- Holds the two shoulder servos of a small robot arm on its turning plate. 50 a year.
- Datum: shoulder axis y, z up.
- Servos back to back: 33.5 wide, from z = 13.75 to -44.75, front faces at y = ±45.5. M2.5 holes in both sides at y ±15.5 and ±31.5, z -6 and -38. Each must slide 0.6 either way along y before tightening. Plugs enter near y ±6, at z -19 from both sides and at z -36 from -x only.
- Plate: 4.76 thick, top at z = -48, 119 across; M4 threads at (±26, ±22); cable slot 19 × 28 at (30, 0), long way along y.
- A fixed drum's rim, 126 across outside and 121 inside, lies 0.5 below the plate's top; spills must not enter.
- Load: 14 Nm about y with the loaded arm level, 21.2 Nm with both servos stalled. Unpowered, the arm's underside, over 50 wide, comes to rest 28° below level, 65 to 68 along the arm and 13 below its centreline, with 185 N.

One piece has to be cradle, foot, roof and stop, which suits printing in nylon powder. The cradle is a channel with 3 mm walls and 0.15 mm of play a side. Its screw holes are slots, so each servo can move 0.6 mm to meet the arm. Windows in both walls let the plugs in.

About y the foot screws stand 52 mm apart, so with both servos stalled each of two carries 21.2 / 0.052 / 2 = 204 N. Nylon would creep under their preload. The holes are therefore reamed to 7 mm and spot-faced for flanged metal sleeves.

The foot spreads into a skirt 126 mm across and 2 mm thick, thinned to 1.2 where its drip edge covers the drum's rim. A collar lines the cable slot, stands 2 mm above the floor against water and keeps the cable off the plate's edge. That alone stops only water that stands on the floor: the collar's mouth, 15 × 24 mm, lies close beside the wall, and a spill that falls on it or runs down the wall would get into the drum. So a slit plug of soft closed-cell foam, 17 × 26 × 6 mm, fills the mouth round the cable, just below the tie that holds the cable still. Neutral silicone seals the slit and the gaps between the cable's wires, through which water would creep. Two small bridges on the wall take cable ties.

A ridge 40 mm wide meets the sinking arm over 3.2 mm: 185 / 128 = 1.4 MPa. It stands above the plate, which carries the load.

The part in CadQuery (millimetres):

```python
"""Shoulder housing. A channel that takes the two shoulder servos back to back, on a foot whose skirt sheds spills over the drum's rim. The shoulder axis is y."""

import math
import cadquery as cq

SIDES = (1, -1)
TURRET_TO_SHOULDER = 48
THICK_SHEET = 4.76
WALL, PLAY, SLIDE_PLAY, LEAD_IN = 3, 0.15, 0.3, 0.5
CLEAR = {2: 2.3, 2.5: 2.8, 3: 3.4, 3.5: 3.9, 4: 4.5, 5: 5.5}
LARGE_WIDTH, LARGE_TAIL = 33.5, 44.75
LARGE_HOLES_X, LARGE_HOLES_Z, LARGE_SOCKET = (-6, -38), (-14, -30), -19
SYNC_X = -36
PAIR_HALF = 45.5  # from the middle of a back-to-back pair to each front face
PAIR_FLOAT = 0.6  # each servo of a pair slides this far in or out in slots, to let the arm on and then meet it
CRADLE_HALF = LARGE_WIDTH / 2 + PLAY
PLUG_WINDOW = 21
DRUM_RIM_D = 126
DRUM_BORE = 121
SKIRT_T, EAVES_W, EAVES_FALL = 2, 1.5, 0.8  # the turret's skirt roofs the drum; its edge and the rim under it fall outward
TURRET_D = 119
TURRET_CABLE_X, TURRET_CABLE_D, CABLE_BUSH_BORE, CABLE_SWING, CABLE_COLLAR = 30, 19, 15, 9, 2
BEAM_W = 40
SLEEVE_H = 26
FORK_REACH = 36
FORK_BACK = FORK_REACH + THICK_SHEET
SOCKET_LENGTH = 28
HOUSING_FOOT, HOUSING_TOP = 62, 10
SUNK_SHOULDER, LANDING_L = 118, 4  # without power the arm sinks forward to this angle from upright, where its underside lands on a low ridge over the turret plate
TURRET_TIE_Y, TURRET_TIE_Z, TURRET_TIE_LEAN = (5, 41), -39, (35, 90)  # the cable is led out sideways, below the sunk arm
HOUSING_SCREWS = [(a * 26, b * 22) for a in SIDES for b in SIDES]
FOOT_SLEEVE_D = 7
FOOT_SLEEVE_H = 3
FOOT_SEAT_D = 10.5

BRIDGE_H = 4


def tie_bridge(place):
    """A bridge for a cable tie, on the face z = 0 of its place; the cable runs along x."""
    standing = (True, True, False)
    tunnel = cq.Workplane(place).box(4, 4, BRIDGE_H / 2, centered=standing)
    return cq.Workplane(place).box(9, 4, BRIDGE_H, centered=standing).cut(tunnel)


TURRET_TIES = [
    cq.Plane(
        origin=(CRADLE_HALF + WALL, y, TURRET_TIE_Z),
        xDir=(0, math.sin(math.radians(lean)), math.cos(math.radians(lean))),
        normal=(1, 0, 0),
    )
    for y, lean in zip(TURRET_TIE_Y, TURRET_TIE_LEAN)
]
PAIR_HOLES = [s * (PAIR_HALF + z) for s in SIDES for z in LARGE_HOLES_Z]

inside, outside, floor, sole = CRADLE_HALF, CRADLE_HALF + WALL, -LARGE_TAIL, -TURRET_TO_SHOULDER
rim, eaves = DRUM_RIM_D / 2, DRUM_RIM_D / 2 - EAVES_W

half = [
    (HOUSING_FOOT / 2, sole),
    (HOUSING_FOOT / 2, floor),
    (outside + 2, floor),
    (outside, floor + 2),
    (outside, HOUSING_TOP - 1),
    (outside - 1, HOUSING_TOP),
    (inside + LEAD_IN, HOUSING_TOP),
    (inside, HOUSING_TOP - LEAD_IN),
    (inside, floor),
]
section = [*half, *[(-x, z) for x, z in reversed(half)]]
housing = (
    cq.Workplane("XZ")
    .polyline(section)
    .close()
    .extrude(PAIR_HALF, both=True)
    .edges("|Z")
    .filter(lambda e: abs(e.Center().x) > outside + 3)
    .fillet(5)
)

skirt = (
    cq.Workplane("XZ")
    .polyline([
        (0, sole),
        (TURRET_D / 2, sole),
        (DRUM_BORE / 2, sole + EAVES_FALL),
        (eaves, sole + EAVES_FALL),
        (rim, sole),
        (rim, sole + SKIRT_T - EAVES_FALL),
        (eaves, sole + SKIRT_T),
        (0, sole + SKIRT_T),
    ])
    .close()
    .revolve(360, (0, 0, 0), (0, 1, 0))
)
housing = housing.union(skirt)

servo_slots = (
    cq.Workplane("YZ")
    .pushPoints([(y, z) for y in PAIR_HOLES for z in LARGE_HOLES_X])
    .slot2D(2 * PAIR_FLOAT + CLEAR[2.5], CLEAR[2.5])
    .extrude(outside, both=True)
)
housing = housing.cut(servo_slots)

foot_sleeves = (
    cq.Workplane("XY", origin=(0, 0, sole))
    .pushPoints(HOUSING_SCREWS)
    .circle(FOOT_SLEEVE_D / 2)
    .extrude(FOOT_SLEEVE_H)
)
foot_seats = (
    cq.Workplane("XY", origin=(0, 0, sole + FOOT_SLEEVE_H))
    .pushPoints(HOUSING_SCREWS)
    .circle(FOOT_SEAT_D / 2)
    .extrude(WALL)
)
housing = housing.cut(foot_sleeves).cut(foot_seats)

high = LARGE_SOCKET + 8
for way, low in ((1, LARGE_SOCKET - 8), (-1, SYNC_X - 5)):
    window = (
        cq.Workplane("YZ")
        .center(0, (low + high) / 2)
        .rect(PLUG_WINDOW, high - low)
        .extrude(way * outside)
        .edges("|X")
        .fillet(3)
    )
    housing = housing.cut(window)

collar = floor + CABLE_COLLAR
bush = collar - sole + THICK_SHEET  # lines the turret plate's cable hole
bush_d = TURRET_CABLE_D - 2 * SLIDE_PLAY
bush_top = cq.Workplane("XY", origin=(TURRET_CABLE_X, 0, collar))
housing = housing.union(bush_top.slot2D(CABLE_SWING + bush_d, bush_d, 90).extrude(-bush))
# a slit foam plug, sealed with silicone, fills its mouth round the cable
housing = housing.cut(bush_top.slot2D(CABLE_SWING + CABLE_BUSH_BORE, CABLE_BUSH_BORE, 90).extrude(-bush))
mouth_x = CABLE_BUSH_BORE / 2 + 0.5
mouth_y = mouth_x + CABLE_SWING / 2
housing = (
    housing.edges(
        cq.selectors.BoxSelector(
            (TURRET_CABLE_X - mouth_x, -mouth_y, collar - bush - 0.5),
            (TURRET_CABLE_X + mouth_x, mouth_y, collar + 0.5),
            boundingbox=True,
        )
    )
    .edges("not |Z")
    .fillet(1.5)
)

for place in TURRET_TIES:
    housing = housing.union(tie_bridge(place))

sink = math.radians(SUNK_SHOULDER - 90)
landing = [
    (
        reach * math.cos(sink) - SLEEVE_H / 2 * math.sin(sink),
        -reach * math.sin(sink) - SLEEVE_H / 2 * math.cos(sink),
    )
    for reach in (FORK_BACK + SOCKET_LENGTH - LANDING_L, FORK_BACK + SOCKET_LENGTH)
]
ridge = (
    cq.Workplane("XZ")
    .polyline([*landing, *[(x, sole) for x, z in reversed(landing)]])
    .close()
    .extrude(BEAM_W / 2, both=True)
)
housing = housing.union(ridge)

result = housing
```
